A sensor dome on top of a foam-bodied toy quadcopter needs a base that carries it and clamps the foam to the frame below, under 20 N from above when the craft falls on its back. Heights are from the floor: the foam's flat seat, 34 mm across with a 22 mm shaft, which 4.3 mm slots for posts widen to x ±15.65, the right one with a 2 mm notch to y 3.3, is at z 36.5; the frame's floor is at z 11.05, with 3.9 mm sockets at x ±13.5, the right one slotted toward the rear, and screws 1.7 × 6 coming up to z 15.4. The 30.4 mm dome stands at z 37.4 with four open notches on the diagonals, 5.6 mm wide at the foot and 4.4 at z 43.8, where 4.2 mm emitter sleeves lie; a 26 mm sensor board sits at z 39.6, held by two 1.7 × 6 screws that run from below through the board into the dome's bosses at radius 10.5, at 270° and 100°, and its seven-wire lead drops through the base at y 6.6. Yearly need: 100,000.

The base is a 0.9 mm flange with posts below and standoffs and tongues above, injection moulded in the same tinted ABS as suits a dome that passes infrared.

Two hollow posts run down to the frame's floor, so the screws pull the foam tight between flange and frame. In a 20 N fall on the middle each post carries at most 10 N over the 3.6 mm² of its chamfered foot that rest on the floor round the screw hole, about 2.8 MPa. Four ribs sink 1 mm into the foam and take up its tolerance. A rib on the right post lets the base stand only one way round.

Four tongues fill the dome's notches up to the ports, with 0.15 mm of play, and cradle the sleeves. The ports are thus closed from below, and neither mould needs a slide.

The sensor board rests on two standoffs, hollow so that the screw heads sink in. A hoop 1.8 mm high ties standoffs and posts together round the 19 × 14.6 mm opening for the lead.

The part in FreeCAD (millimetres):

```python
"""Dome base."""

import math
import FreeCAD as App
import Part
from FreeCAD import Vector

DRAFT = 0.6  # degrees, injection mouldings
PP_WALL = 0.75
ABS_WALL = 0.9
TRAY_Z = 10.3  # underside of the board tray
SEAT_Z = 36.5  # top of the foam
FLOOR_Z = TRAY_Z + PP_WALL
DOME_Z = SEAT_Z + ABS_WALL
LEAD_IN = 0.3
POST_X, POST_D, POST_BORE = 13.5, 3.6, 1.8  # posts of the dome base
POST_RIB_W, POST_RIB_Y = 1, 2.8  # a rib on the right post lets the dome stand only one way round
PLAY = 0.2  # between mouldings
FLANGE_D = 31.8
DOME_D = 30.4
PORT_D, PORT_Z = 4.4, 43.8
HOOD_FOOT_W = 7.4
NOTCH_FOOT_W = 5.6
FACE_R, FACE_LEAN = 15.8, 13  # flat face of a port, at the dome's foot
TONGUE_BACK_R, TONGUE_Z, TONGUE_PLAY = 13.3, 42.4, 0.15
DOME_SCREW_R = 10.5
DOME_SCREW_ANGLES = (270, 100)  # not opposite, so that board and dome fit only one way round
STANDOFF_BORE, STANDOFF_TOP = 3.6, 1.3
HOOP_D, HOOP_H = 22, 1.8  # rib that ties the standoffs to the posts
BITE_R, BITE_L, BITE_H = 12.5, 5, 1  # ribs that sink into the foam and take up its tolerance
BASE_HOLE_W, BASE_HOLE_L = 19, 14.6
SENSOR_Z = 39.6
BODY_SCREW = (1.7, 6, 3.2, 1.4)
PILOT = 0.8  # of the screw's diameter


def lean(height, angle=DRAFT):
    """What a wall of that height gains by its draft."""
    return height * math.tan(math.radians(angle))


def polar(radius, angle):
    return radius * math.cos(math.radians(angle)), radius * math.sin(math.radians(angle))


def outline(*points):
    """A closed wire of straight lines."""
    return Part.makePolygon([Vector(*p) for p in points + points[:1]])


def pin(diameter, start, end, at, angle=DRAFT):
    """A drafted pin that has this diameter at the height start and narrows toward end."""
    return Part.makeCone(diameter / 2, diameter / 2 - lean(end - start, angle), end - start, Vector(*at, start))


def block(width, length, start, end, at=(0, 0), angle=DRAFT):
    """A drafted block that has this size at the height start and narrows toward end."""
    x, y = at
    wires = []
    for z in (start, end):
        inset = lean(abs(z - start), angle)
        w, l = width / 2 - inset, length / 2 - inset
        wires.append(outline((x - w, y - l, z), (x + w, y - l, z), (x + w, y + l, z), (x - w, y + l, z)))
    return Part.makeLoft(wires, True, True)


POSTS = [(-POST_X, 0), (POST_X, 0)]
DOME_SCREWS = [polar(DOME_SCREW_R, a) for a in DOME_SCREW_ANGLES]


def around(shape):
    """The shape at each of the four ports."""
    return [shape.rotated(Vector(0, 0, 0), Vector(0, 0, 1), a) for a in (45, 135, 225, 315)]


def tongue():
    """Fills a notch of the dome up to the port, and cradles the emitter's sleeve."""
    top = PORT_D / 2 - TONGUE_PLAY
    foot = NOTCH_FOOT_W / 2 - TONGUE_PLAY
    x = TONGUE_BACK_R
    front = Part.Face(outline((x, top, PORT_Z), (x, foot, DOME_Z), (x, -foot, DOME_Z), (x, -top, PORT_Z)))
    back = TONGUE_BACK_R + 0.05
    height = TONGUE_Z - DOME_Z
    y = -NOTCH_FOOT_W / 2
    side = Part.Face(outline((back, y, DOME_Z), (FACE_R, y, DOME_Z),
                             (FACE_R - lean(height, FACE_LEAN), y, TONGUE_Z), (back + lean(height), y, TONGUE_Z)))
    body = front.extrude(Vector(DOME_D, 0, 0)).common(side.extrude(Vector(0, NOTCH_FOOT_W, 0)))
    return body.cut(Part.makeCylinder(PORT_D / 2, DOME_D, Vector(0, 0, PORT_Z), Vector(1, 0, 0)))


def base_opening():
    box = Part.makeBox(BASE_HOLE_W, BASE_HOLE_L, ABS_WALL, Vector(-BASE_HOLE_W / 2, -BASE_HOLE_L / 2, SEAT_Z))
    return box.makeFillet(3, [e for e in box.Edges if abs(e.Length - ABS_WALL) < 1e-6])


def make_dome_base():
    post_floor = TRAY_Z + BODY_SCREW[1]
    flange = Part.makeCylinder(FLANGE_D / 2, ABS_WALL, Vector(0, 0, SEAT_Z))
    flat = Part.makeBox(2 + lean(ABS_WALL, FACE_LEAN), HOOD_FOOT_W, ABS_WALL,
                        Vector(FACE_R - 2, -HOOD_FOOT_W / 2, SEAT_Z))
    base = flange.multiFuse(around(flat)).removeSplitter().cut(base_opening())

    added = around(tongue())
    added += around(block(ABS_WALL + 0.05, BITE_L, SEAT_Z, SEAT_Z - BITE_H, (BITE_R, 0)))
    hoop = Part.makeCylinder(HOOP_D / 2 + ABS_WALL + 0.05, HOOP_H, Vector(0, 0, DOME_Z))
    added.append(hoop.cut(Part.makeCylinder(HOOP_D / 2, HOOP_H, Vector(0, 0, DOME_Z))))
    bores = []

    # Standoffs for the sensor board, hollow for the screw heads
    for at in DOME_SCREWS:
        added.append(pin(STANDOFF_BORE + 2 * ABS_WALL, DOME_Z, SENSOR_Z, at))
        bores.append(pin(STANDOFF_BORE, SEAT_Z, SENSOR_Z - STANDOFF_TOP, at))
        bores.append(Part.makeCylinder((BODY_SCREW[0] + PLAY) / 2, SENSOR_Z - SEAT_Z, Vector(*at, SEAT_Z)))

    # Hollow posts down to the tray, one with a rib
    added.append(block(POST_RIB_W, POST_RIB_Y, FLOOR_Z + PLAY, SEAT_Z, (POST_X, POST_RIB_Y / 2), -DRAFT))
    for at in POSTS:
        tip = Part.makeCone(POST_D / 2 - LEAD_IN, POST_D / 2, LEAD_IN, Vector(*at, FLOOR_Z))
        shaft = Part.makeCone(POST_D / 2, POST_D / 2 + lean(SEAT_Z - FLOOR_Z), SEAT_Z - FLOOR_Z - LEAD_IN,
                              Vector(*at, FLOOR_Z + LEAD_IN))
        added.append(tip.fuse(shaft))
        bores.append(pin(POST_BORE, post_floor, DOME_Z, at, -DRAFT))
        bores.append(Part.makeCylinder(PILOT * BODY_SCREW[0] / 2, post_floor - FLOOR_Z, Vector(*at, FLOOR_Z)))

    base = base.multiFuse(added).removeSplitter()
    for bore in bores:
        base = base.cut(bore)
    return base.removeSplitter()


result = make_dome_base()
Part.show(result)
```
